If the boat is tipped or dropped, its batteries must stay put. Design what holds one pack down and stops it sliding endways. There are two packs a boat, so 120 parts a year.

Datum: the top face of the tray under the pack, at the pack's centre, x along its length. The pack is 250 mm long, 134 mm wide and 110 mm high, and weighs 5.5 kg. Two foam pads under it, each 30 x 124 mm, are 4 mm thick when free and should end up squeezed to 3 mm, which puts the pack's top at 113 mm. The tray has lips at its sides already.

M5 threads lie under the tray at x ±141 mm, y 0. At one end the pack has 20 mm plugs at y ±42 mm that must stay free. Take 2 g upward, 108 N. The space is damp, and the pack has to come out with ordinary hand tools.

One bent strip over the pack holds it in both directions asked for. It is bare 2 mm 5052, laser-cut and folded into a hat shape.

The inside is 113 mm high, so tightening the two screws brings the foam pads from 4 to 3 mm and keeps the pack from rattling. The legs are 251.4 mm apart inside, which leaves 0.7 mm at each end of the pack.

The strap is 40 mm wide. The plugs begin 32 mm from the middle, so 12 mm stays free on either side of the leg between them.

The feet turn outward and have 5.5 mm holes at x ±141 mm, in reach of a straight key from above. The squeezed pads push up as well: soft closed-cell foam gives up to about 35 kPa when squeezed by a quarter, which is 260 N on their 7440 mm². With the 108 N, that puts 184 N on each foot. At 14.3 mm from screw to leg, the bend sees 2631 N mm / 26.7 mm³ = 99 MPa. 5052-H32 yields at about 160 MPa or more, so the strap holds, but the pads must be of such a soft grade.

CAD program (OpenSCAD, mm):

```openscad
// Battery strap.

$fn = 96;

BATTERY = [250, 134, 110];
PAD_SET = 3;
STRAP_W = 40;
STRAP_T = 2;
STRAP_SCREW = 141;
BATTERY_PLAY = 0.7;
CLEAR_M5 = 5.5;

eps = 0.01;

half = BATTERY[0] / 2 + BATTERY_PLAY + STRAP_T;
height = PAD_SET + BATTERY[2] + STRAP_T;
foot = STRAP_SCREW + 10 - half;

// Cylinders that sink through the sheet at the places.
module bore(places, d, length) {
    for (p = places)
        translate([p[0], p[1], -eps])
            cylinder(d = d, h = length + 2 * eps);
}

// The area under a hat-shaped line, with top_r at its upper bends and foot_r at its feet.
// It runs past the feet and below them by margin.
module under_hat(half, height, foot, foot_z, top_r, foot_r, margin = 20) {
    offset(r = top_r) offset(delta = -top_r)
        offset(r = -foot_r) offset(delta = foot_r)
            union() {
                translate([-half, -margin])
                    square([2 * half, height + margin]);
                translate([-half - foot - margin, -margin])
                    square([2 * (half + foot + margin), foot_z + margin]);
            }
}

// The section of a bent sheet in a hat shape, from its outer sizes, r inside its bends.
module hat(half, height, foot, t, r) {
    intersection() {
        difference() {
            under_hat(half, height, foot, t, r + t, r);
            under_hat(half - t, height - t, foot + t, 0, r, r + t);
        }
        translate([-half - foot, -t])
            square([2 * (half + foot), height + 2 * t]);
    }
}

difference() {
    rotate([90, 0, 0])
        linear_extrude(height = STRAP_W, center = true)
            hat(half, height, foot, STRAP_T, STRAP_T);
    bore([for (s = [-1, 1]) [s * STRAP_SCREW, 0]], CLEAR_M5, STRAP_T);
}
```
